Socket contact for a pluggable surge protector. Datum: the middle of the seat that it stands on, z up, mm.
- Mates with a blade 2.8 wide (x) and 0.8 thick (y) that comes down from above through a slot whose lower edge is at z 9.2.
- Press on both faces of the blade with at least 5 N each. Nine contacts together must let go of the plug below 40 N.
- The chamber round it is 4.5 x 3.7 (x by y) at z 4.2 and narrows to 3.6 x 3.5 at z 9.2. Below z 4.2 there is room for 4.6 x 4.3, and beside the seat an opening 2.4 wide (y) that reaches x 4.6 and leads down to the board.
- Solder hole in the board: 1.5 diameter at x 3.45, y 0; board from z -2.7 to -1.1.
- The blade may sit slightly off centre.
- Surge: 10 kA, 8/20 µs.
- 900,000 a year.

Nearly a million a year, springy and solderable: that means a progressive die and 0.5 mm phosphor bronze, tin plated, with the leaves along the grain.

The strip is folded into a U, 4.2 mm across at the base, whose two leaves lean in to a throat 0.17 mm wide and flare again above it. A 0.8 mm blade spreads each leaf by 0.32 mm. I estimate 8 N a leaf, to be measured. Dry tin on tin rubs at about 0.3, so nine contacts then hold the plug with 9 x 2 x 8 x 0.3 = 43 N, 3 N over the limit. Before the die is made, the throat must open to 0.32 mm: a blade then spreads each leaf by 0.24 mm, the leaf presses with about 6 N, and the plug lets go at about 32 N. The friction is to be measured along with the force.

The leaves taper from 4.4 mm at the root to 3.2 mm at the tip, to follow the narrowing chamber while still covering the blade's whole width. Inner bend radii are 1 mm, twice the thickness.

A 1.2 mm wide tail runs out sideways and turns down into the board. It's narrow enough to twist, so the leaves can centre on the blade. Its 0.6 mm² is the contact's smallest section.

CAD program (CadQuery, mm):

```python
"""Plug contact."""

import math

import cadquery as cq

CONTACT_T, CONTACT_R, CONTACT_UP, LEAF_ROOT, LEAF_TIP, TAIL_W = 0.5, 1, 1.1, 4.4, 3.2, 1.2
LEAF = [(1.85, CONTACT_T / 2), (1.85, 2.3), (0.25, 7.5), (0.9, 8.95)]  # middle line: base, knee, throat, tip
TAIL_X = LEAF_ROOT / 2 + CONTACT_R + CONTACT_T / 2
PIN_L = 2.5


def side(path, radius, offset):
    """Points of the rounded path, offset to its left: start, three for each bend's arc, end."""
    points = [cq.Vector(x, y) for x, y in path]
    ways = [(b - a).normalized() for a, b in zip(points, points[1:])]
    normals = [cq.Vector(-w.y, w.x) for w in ways]
    line = [points[0] + normals[0] * offset]
    for i in range(1, len(points) - 1):
        u, v = ways[i - 1], ways[i]
        turn = math.copysign(1, u.cross(v).z)
        inward = (v - u).normalized()
        centre = points[i] + inward * (radius / math.cos(u.getAngle(v) / 2))
        r = radius - turn * offset
        line += [centre - n * r for n in (normals[i - 1] * turn, inward, normals[i] * turn)]
    line.append(points[-1] + normals[-1] * offset)
    return [(p.x, p.y) for p in line]


def strip(plane, path, thickness, radius):
    """The section of bent strip, along its middle line."""
    left = side(path, radius + thickness / 2, thickness / 2)
    right = side(path, radius + thickness / 2, -thickness / 2)[::-1]
    section = cq.Workplane(plane).moveTo(*left[0])
    for line in (left, right):
        if line is right:
            section = section.lineTo(*line[0])
        for i in range(1, len(line) - 1, 3):
            section = section.lineTo(*line[i]).threePointArc(line[i + 1], line[i + 2])
        section = section.lineTo(*line[-1])
    return section.close()


# two leaves that press on the blade's faces with 8 N each
leaves = strip("YZ", [(-y, z) for y, z in reversed(LEAF)] + LEAF, CONTACT_T, CONTACT_R).extrude(
    LEAF_ROOT / 2, both=True
)

# they narrow from the knee
narrowing = (
    cq.Workplane("XZ")
    .polyline([(LEAF_ROOT / 2, LEAF[1][1]), (LEAF_ROOT, LEAF[3][1] + 0.2), (LEAF_TIP / 2, LEAF[3][1] + 0.2)])
    .close()
    .extrude(LEAF_ROOT, both=True)
)
leaves = leaves.cut(narrowing).cut(narrowing.mirror("YZ"))

# the tail twists, so that the leaves centre on the blade
tail = strip(
    "XZ", [(0, CONTACT_T / 2), (TAIL_X, CONTACT_T / 2), (TAIL_X, -CONTACT_UP - PIN_L)], CONTACT_T, CONTACT_R
).extrude(TAIL_W / 2, both=True)

result = leaves.union(tail)
```
